This cap closes the front of a small stepper motor, carries its front bearing and bolts the motor to a machine. Measure forward from its joint with the stator.

- Stator: 28 mm square, bore 16 mm, to be centred within hundredths because the rotor gap is 0.05 mm. The rotor ends 1.5 mm behind the joint. Four pegs, 0.91 mm across and 0.2 high, stand at (±12.3, ±8.6).
- End windings: 2.7 mm high, between octagons 17.5 and 25.1 mm across flats, with four 2.3 mm bosses at (±7.2, ±11.2).
- Bearing: 14 mm outside, from 1.5 to 5.5 mm. An M15 × 0.5 nut presses on it from the front and ends at 8.8 mm.
- Four M2 screws from the rear, on a 23 mm square, end at 3.4 mm.
- Machine: face at 7 mm, pilot 22 × 2 mm, M2.5 screws on the same 23 mm square.

The bearing puts up to 65 N sideways and 44 N forward on the cap. The motor's 4.2 W leave through the face. We need 3,000 a year.

Two jobs decide this part: holding the bearing true to the stator, and leading heat to the machine. Aluminium A380 conducts well. Die casting forms the winding pocket, which would otherwise be milled 3,000 times a year; the fits are then turned.

A 15.99 mm spigot, 1 mm long, enters the stator bore. The 14 mm bearing bore runs through the same boss, so few fits lie between bearing and stator. In front of it the bore opens for the M15 × 0.5 thread, 2.6 mm deep.

The pocket is 4.6 mm deep, which clears the 2.7 mm windings and leaves a floor of 4.4 mm behind the pilot, 2.4 mm behind the face and 2 mm under the shallow groove between them. It is an octagon with four corners drawn out for the bosses. Casting draft is 1° outside and 3° inside.

Each corner hole is shared: M2 from the joint, and M2.5, 3 mm deep, from the face. Four shallow 1 mm holes take the stator's pegs and set the cap's angle.

The part in CadQuery (millimetres):

```python
"""Front cap."""

import cadquery as cq
from math import cos, radians, sin, tan

LEAD = 0.3  # lead-in chamfer
FINE_LEAD = 0.15  # the same at the M2.5 threads
M2 = 2
M25, M25_CORE = 2.5, 2.05
FRAME, CORNER_R, HOLE_PITCH = 28, 2, 23
PILOT_D, PILOT_H = 22, 2
MOUNT_THREAD_L, MOUNT_DRILL_L = 3, 3.7
MOAT_IN_D, MOAT_OUT_D, MOAT_DEPTH = 22.7, 25, 0.4  # cast relief round the pilot
FRONT_L = 7
STOCK, OUTER_DRAFT, INNER_DRAFT = 0.4, 1, 3
POCKET_APOTHEM, POCKET_R, CAST_R = 12.85, 1, 0.5
POCKET_DEPTH = 4.6
BOSS_D, SPIGOT_D, SPIGOT_L = 16.7, 15.99, 1
PEG_HOLE_D, PEG_HOLE_DEPTH = 1, 0.5  # the stator's last pegs clock the front cap
CORED_D, CORED_WAIST_D = 13.5, 12.9
NUT_D = 15
NUT_CORE_D = 14.5
NUT_THREAD_DEPTH, NUT_BORE_DEPTH = 2.6, 3.5
POLES = 8
POLE_STEP = 360 / POLES
STATOR_PEGS = [(x * 12.3, y * 8.6) for x in (-1, 1) for y in (-1, 1)]
TERMINAL_RADIUS, TERMINAL_TURN = 13.3, 57
BEARING_D = 14


def revolved(*points):
    """The round piece revolved from (radius, z) corners."""
    return cq.Workplane("XZ").polyline(points).close().revolve(360, (0, 0, 0), (0, 1, 0))


def octagon_with_bays(apothem):
    """The winding's octagon, with four of its corners drawn out round the winding's bosses."""
    x, y = TERMINAL_RADIUS * cos(radians(TERMINAL_TURN)), TERMINAL_RADIUS * sin(radians(TERMINAL_TURN))
    bay_r = apothem - y
    bay_x = x + bay_r
    half_side = apothem * tan(radians(POLE_STEP / 2))
    right = [(apothem, half_side), (bay_x, apothem + half_side - bay_x), (bay_x, apothem)]
    upper = right + [(-px, py) for px, py in reversed(right)]
    points = upper + [(-px, -py) for px, py in upper]
    return (
        cq.Sketch()
        .polygon(points + points[:1])
        .vertices("not (>Y or <Y)")
        .fillet(POCKET_R)
        .reset()
        .vertices(">Y or <Y")
        .fillet(bay_r)
        .reset()
    )


def cap_shell(length):
    """The square cup and its bearing boss, as cast. z = 0 meets the stator."""
    boss_end = -SPIGOT_L - STOCK
    base = cq.Workplane("XY", origin=(0, 0, -STOCK))
    outside = cq.Sketch().rect(FRAME, FRAME).vertices().fillet(CORNER_R).reset()
    shell = base.placeSketch(outside).extrude(length + STOCK, taper=OUTER_DRAFT)
    room = (
        cq.Workplane("XY", origin=(0, 0, -STOCK))
        .placeSketch(octagon_with_bays(POCKET_APOTHEM))
        .extrude(POCKET_DEPTH + STOCK, taper=INNER_DRAFT)
    )
    root = BOSS_D / 2 + (POCKET_DEPTH - boss_end) * tan(radians(INNER_DRAFT))
    boss = revolved((0, boss_end), (BOSS_D / 2, boss_end), (root, POCKET_DEPTH), (0, POCKET_DEPTH))
    return (
        shell.cut(room)
        .union(boss)
        .edges(cq.selectors.BoxSelector((-FRAME, -FRAME, POCKET_DEPTH - LEAD), (FRAME, FRAME, POCKET_DEPTH + LEAD)))
        .fillet(CAST_R)
    )


def joint_face_cut():
    """What the lathe takes off the cap's stator side: joint face, spigot and their lead-ins."""
    under = -SPIGOT_L - 2 * STOCK
    return revolved((0, under), (FRAME, under), (FRAME, 0), (SPIGOT_D / 2, 0), (SPIGOT_D / 2, LEAD - SPIGOT_L), (SPIGOT_D / 2 - LEAD, -SPIGOT_L),
                    (BEARING_D / 2 + LEAD, -SPIGOT_L), (BEARING_D / 2, LEAD - SPIGOT_L), (0, LEAD - SPIGOT_L))


def front_casting():
    face, top, floor, under = FRONT_L + STOCK, FRONT_L + PILOT_H, FRONT_L - MOAT_DEPTH, -SPIGOT_L - STOCK
    moat_floor_r = MOAT_OUT_D / 2 - (face - floor) * tan(radians(INNER_DRAFT))
    moat = revolved((0, floor), (moat_floor_r, floor), (MOAT_OUT_D / 2, face), (0, face))
    pilot = cq.Workplane("XY", origin=(0, 0, floor)).circle(MOAT_IN_D / 2).extrude(top - floor, taper=INNER_DRAFT)
    core = revolved((0, under), (CORED_D / 2, under), (CORED_WAIST_D / 2, top - NUT_BORE_DEPTH), (CORED_D / 2, top), (0, top))
    return cap_shell(face).faces(">Z").edges().chamfer(STOCK + LEAD).cut(moat).union(pilot).cut(core)


top = FRONT_L + PILOT_H
cap = (
    front_casting()
    .cut(joint_face_cut())
    .cut(revolved((PILOT_D / 2, FRONT_L), (FRAME, FRONT_L), (FRAME, top), (PILOT_D / 2 - LEAD, top), (PILOT_D / 2, top - LEAD)))
)
cap = (
    cap.copyWorkplane(cq.Workplane("XY", origin=(0, 0, top)))
    .pushPoints([(0, 0)])
    .cboreHole(BEARING_D, NUT_CORE_D, NUT_BORE_DEPTH)
    .pushPoints([(0, 0)])
    .cskHole(NUT_D, NUT_D + 2 * LEAD, 90, depth=NUT_THREAD_DEPTH)
)
cap = (
    cap.copyWorkplane(cq.Workplane("XY", origin=(0, 0, FRONT_L)))
    .rarray(HOLE_PITCH, HOLE_PITCH, 2, 2)
    .cboreHole(M2, M25_CORE, MOUNT_DRILL_L)
    .rarray(HOLE_PITCH, HOLE_PITCH, 2, 2)
    .cskHole(M25, M25 + 2 * FINE_LEAD, 90, depth=MOUNT_THREAD_L)
)
pegs = cq.Workplane("XY").pushPoints(STATOR_PEGS).circle(PEG_HOLE_D / 2).extrude(PEG_HOLE_DEPTH)

result = cap.cut(pegs)
```
